A thigh support tilts 25° each way at the end of an exoskeleton's leg link, and this part is its axle. Along the tilt axis, from the link's middle plane and positive away from the thigh, it runs in a 14 mm PTFE-lined bush at −6.5 to 5 with a 22 mm flange at −6.5 and a 1.5 mm radius round the bore at that end, then passes a 1.5 mm thrust washer up to 7 and three disc springs of 10.2 bore that must be held at 2.4 mm in all by an M6 screw and an 18 mm washer. The support has a 38.6 mm recess with its floor at −14 and four M4 screws on R14 at 45°, a 5 mm stop pin at R14, 180°, reaches into the link, and the thigh pushes square to the axis with 124 N at −76; we need 400 a year.

The push bends the axle at its root with 124 N × 70 mm = 8.7 N m. A 13.96 mm axle with a 6 mm hole through it has a section modulus of 258 mm³, so it sees 34 MPa. That is low for 7075, which also keeps the part light. It is turned, drilled and tapped in a jig, then hard-anodised, because bare aluminium would wear against the bush.

A flange of 38 mm, 7 mm thick, drops into the support's recess and gives the M4 screws 7 mm of thread. A raised face of 22 mm, 0.5 high, meets the bush's flange, so that the rest of the large flange stays clear of the link. The root has a 1 mm radius.

The outer end steps down to 9.96 mm to centre the springs. It ends at 9.4, and the washer stops there: tightening the M6 screw fully leaves the springs at 2.4 mm, with no setting by feel. Free, they stand 3.45 mm high, and the last one's bore starts 0.55 mm beyond the axle's end. Keep its rim in line with the others until it slips over the end's chamfer, or the washer pinches it there and the springs are not at 2.4 mm.

The part in CadQuery (millimetres):

```python
"""Shell pivot."""

import cadquery as cq

LINK_T = 11
PIVOT_STOP_R = 14
TILT_PIN_D = 5
THRUST_T, SPRING_H, SPRING_COUNT = 1.5, 0.8, 3  # disc springs in series: 3.45 free, 2.4 fitted and 1.5 solid
SPRING_SEAT = LINK_T / 2 + THRUST_T
PIVOT_END = SPRING_SEAT + SPRING_COUNT * SPRING_H
PIVOT_SECTION = [(0, -14), (18.6, -14), (19, -13.6), (19, -7.4), (18.6, -7), (11.5, -7), (11, -6.5), (6.98, -6.5), (6.98, 6.2), (6.6, 6.6), (4.98, 6.6), (4.98, 9), (4.6, PIVOT_END), (0, PIVOT_END)]
PIVOT_BOLT_R, PIVOT_ANGLES = 14, (45, 135, 225, 315)

pivot = (
    cq.Workplane("XZ")
    .polyline(PIVOT_SECTION)
    .close()
    .revolve(360, (0, 0), (0, 1))
)

# root of the journal
pivot = pivot.edges(
    cq.selectors.BoxSelector((-7.5, -7.5, -6.6), (7.5, 7.5, -6.4), boundingbox=True)
).fillet(1)

pivot = (
    pivot
    .copyWorkplane(cq.Workplane("XY", origin=(0, 0, 20)))
    .circle(3)
    .cutBlind(-40)
    .copyWorkplane(cq.Workplane("XY"))
    .polarArray(PIVOT_BOLT_R, PIVOT_ANGLES[0], 360, len(PIVOT_ANGLES))
    .circle(2)
    .cutBlind(-20)
    .copyWorkplane(cq.Workplane("XY"))
    .pushPoints([(-PIVOT_STOP_R, 0)])
    .circle(TILT_PIN_D / 2)
    .cutBlind(-20)
)

result = pivot
```
